Design the housing behind a 7 inch touch display on a field robot.

Datum: middle of the glass's front; x runs down the screen, y across it, depth backwards. The glass is 100 (x) x 165 (y) x 5 mm, 0.23 kg with its board. Parts on the board reach 14 mm deep. Plugs enter from the edge on the robot's right, between x = -50 and 50, around 12 mm deep. The touch lead leaves backwards at x = 20, y = 60.

A stand grips the housing between cheeks 172 mm apart inside, with a 0.8 mm washer at each screw. Its M4 screws need metal threads at x = 46, 34 deep (the pivot) and x = 59.4, 53.9 deep.

A hood 2.5 mm thick slips over the front and is held by four 2.9 x 9.5 tapping screws through the top and bottom edges, at y = ±62, 8 deep.

Users push on it with up to 50 N, in sun and dust. One is wanted.

Lugs behind, windows in one side and a deep pocket in front would need supports in most printers. Sintered PA12 needs none, and it is tough enough for lugs that people lean on. For one piece there is no mould to pay for.

The case is 112 x 184 x 20 mm with a 2.5 mm back, and a lip 6 mm thick stands out 8 mm more along its top edge, at the back. The glass drops into a recess 5 mm deep with 0.3 mm of play and rests on a ledge all round; the hood then keeps it in. Behind the ledge the cavity goes down to 17.5 mm, clear of the board's parts.

Top and bottom walls are 7.5 mm thick at the cavity, so the hood's screws reach nearly 7 mm in, with a good 4 mm of full thread behind the point. Three windows and a notch in the side on the robot's right let the plugs in, and a 14 mm hole lets the touch lead out. Left open round plugs and lead, the windows, 11 mm high and 88 mm wide together, and the hole would let dust onto the board. So each window is filled with soft closed-cell foam, 10 mm thick and cut 2 mm higher and wider than the window. It is cut out for a plug, slit for a loose lead, and pushed in together with them. The video plug, 9 mm high, leaves 1 mm above and below, where 2 mm of foam is squeezed to half. The wall round the hole is too thin to hold a foam plug, so a pad of the same foam, 24 mm square and 3 mm thick, is glued over it on the back, and slit from one edge to its middle for the lead.

Two lugs, 8 mm thick, have their outer faces 170.4 mm apart. Each has two 5 mm holes for brass M4 inserts, since nylon threads would wear.

CAD program (FreeCAD, mm):

```python
"""Screen case. The origin is the middle of the glass's front; z points forward out of the glass, so depths are negative."""

import FreeCAD as App
import Part
from FreeCAD import Vector
from math import cos, radians, sin

INSERT_HOLE = 5
PILOT = 2.3
SHEET = 1.5
SCREEN_TILT = 34
GLASS, GLASS_PLAY, GLASS_LEDGE = (100, 165, 5), 0.3, 1.5  # 7 inch display
CASE, CASE_FLOOR, CASE_LIP = (112, 184, 20), 2.5, (8, 6)
CASE_WINDOWS, CASE_WINDOW_Z = [(-50, -22), (-16, 18), (24, 50)], (-17.5, -6.5)  # filled with foam round the plugs
HOOD_SCREW_Y = 62
HOOD_SCREW_Z = -8
PLUG_NOTCH_X = (-22, 42)
PLUG_NOTCH = 6
TOUCH_AT, TOUCH_HOLE = (20, 60), 14  # way out for the touch panel's lead, under a slit foam pad
SCREEN_PIVOT, CLAMP_RADIUS, LUG_T, LUG_R, LUG_ROOT, WASHER_T = (46, -34), 24, 8, 7, 22, 0.8
STAND_W = 175
SCREEN_CLAMP = (SCREEN_PIVOT[0] + CLAMP_RADIUS * sin(radians(SCREEN_TILT)), SCREEN_PIVOT[1] - CLAMP_RADIUS * cos(radians(SCREEN_TILT)))
LUG_Y = STAND_W / 2 - SHEET - WASHER_T
X, Y, Z = Vector(1, 0, 0), Vector(0, 1, 0), Vector(0, 0, 1)
SIDES = (-1, 1)


def block(x, y, z):
    """A box between the given limits."""
    return Part.makeBox(abs(x[1] - x[0]), abs(y[1] - y[0]), abs(z[1] - z[0]), Vector(min(x), min(y), min(z)))


def rods(d, starts, way, length):
    """Cylinders that run one way from their starts."""
    return [Part.makeCylinder(d / 2, length, Vector(*start), way) for start in starts]


def side_prism(outline, y):
    """An outline of (x, z), drawn out between two values of y."""
    points = [Vector(px, min(y), pz) for px, pz in outline]
    section = Part.Face(Part.makePolygon(points + points[:1]))
    return section.extrude(Y * abs(y[1] - y[0]))


def span(size, middle=0):
    return middle - size / 2, middle + size / 2


x, y, back = CASE[0] / 2, CASE[1] / 2, -CASE[2]
(px, pz), (cx, cz) = SCREEN_PIVOT, SCREEN_CLAMP

case = block((-x, x), (-y, y), (back, 0))
case = case.fuse(block((-x - CASE_LIP[0], -x), (-y, y), (back, back + CASE_LIP[1]))).removeSplitter()
case = case.cut(block(span(GLASS[0] + 2 * GLASS_PLAY), span(GLASS[1] + 2 * GLASS_PLAY), (-GLASS[2], 0)))
case = case.cut(block(span(GLASS[0] - 2 * GLASS_LEDGE), span(GLASS[1] - 2 * GLASS_LEDGE), (back + CASE_FLOOR, 0)))
for window in CASE_WINDOWS:
    case = case.cut(block(window, (-y, -GLASS[1] / 2 + GLASS_LEDGE), CASE_WINDOW_Z))
case = case.cut(block(PLUG_NOTCH_X, (-y, PLUG_NOTCH - y), (CASE_WINDOW_Z[1], 0)))
case = case.cut(rods(TOUCH_HOLE, [(*TOUCH_AT, back)], Z, CASE_FLOOR))
for s in SIDES:
    lug = side_prism([(LUG_ROOT, back), (cx - LUG_R * 0.8, cz - LUG_R * 0.6), (cx + LUG_R, cz), (x, back)], (s * LUG_Y, s * (LUG_Y - LUG_T)))
    lug = lug.fuse(rods(2 * LUG_R, [(cx, s * LUG_Y, cz)], Y * -s, LUG_T)).removeSplitter()
    case = case.fuse(lug).removeSplitter()
    case = case.cut(rods(INSERT_HOLE, [(px, s * LUG_Y, pz), (cx, s * LUG_Y, cz)], Y * -s, LUG_T))
    case = case.cut(rods(PILOT, [(s * x, k * HOOD_SCREW_Y, HOOD_SCREW_Z) for k in SIDES], X * -s, x - GLASS[0] / 2 + GLASS_LEDGE))

result = case.removeSplitter()
Part.show(result)
```
